The hood of a benchtop analyzer shuts down onto a flat plastic deck. A soft edge must close the gap and be what the hood lands on. Distances are ahead of the hinge axis, or to each side of the middle.

- With the hood shut, the underside of its rim lies 12 mm above the deck.
- The rim is a horseshoe, open at the rear. Its inner edge runs at ±383 mm and at 527 mm, with corners of R12. Along the sides its underside is flat for 8 mm outward, then bevelled away.
- A rear housing, ±378 mm wide, begins 85 mm ahead of the hinge. The edge must overlap its front corners, so that no light comes straight in from the side.
- It keeps out light and dust, not water.
- The hinges' springs and friction together hold the hood's weight, so nothing presses on the edge once the user lets go.
- Flush screw heads lie in the deck beneath it.
- 200 a year.

No steady force presses the hood down, so I can't count on squeezing a tall, stiff profile. The seal simply fills the 12 mm gap: a solid EPDM band, 12 mm thick and 7 mm wide, bonded under the rim.

It follows the rim's inner edge. At 7 mm wide it stays on the 8 mm flat and leaves 1 mm before the bevel. The corners are R12 inside and R19 outside, which keeps the width even round them.

I have the whole horseshoe cut in one piece from sheet by waterjet, as a steel-rule die would leave hollow sides on a solid band that is thicker than it is wide. That wastes the middle of the sheet, but it leaves no joints at the front corners to open or let in light, and the bands can't be bonded on crooked one by one.

Its ends stop 76 mm ahead of the hinge. They run 9 mm past the front of the rear housing, 5 mm out from its side, and so shade the corner from the side; the 5 mm gap stays open to the rear.

The part in CadQuery (millimetres):

```python
"""Hood seal. A soft edge that the hood shuts on; it seals against nothing but light and dust."""

import cadquery as cq

DECK_Z = 204
PIVOT_Z = 360
HOOD_W = 796
HOOD_EDGE = -128
RIM_T = 16
RIM_W = 15
RIM_FRONT = 527
SEAL_W, SEAL_END = 7, 76
SEAL_T = PIVOT_Z + HOOD_EDGE - RIM_T - DECK_Z


def plate(w, front, r, end):
    """A plate as thick as the seal, from -front to -end in y, with its front corners rounded."""
    return (
        cq.Workplane("XY", origin=(0, -front, 0))
        .box(2 * w, front - end, SEAL_T, centered=(True, False, False))
        .edges("|Z and <Y")
        .fillet(r)
    )


seal = plate(HOOD_W / 2 - RIM_W + SEAL_W, RIM_FRONT + SEAL_W, 12 + SEAL_W, SEAL_END).cut(
    plate(HOOD_W / 2 - RIM_W, RIM_FRONT, 12, SEAL_END)
)

result = seal
```
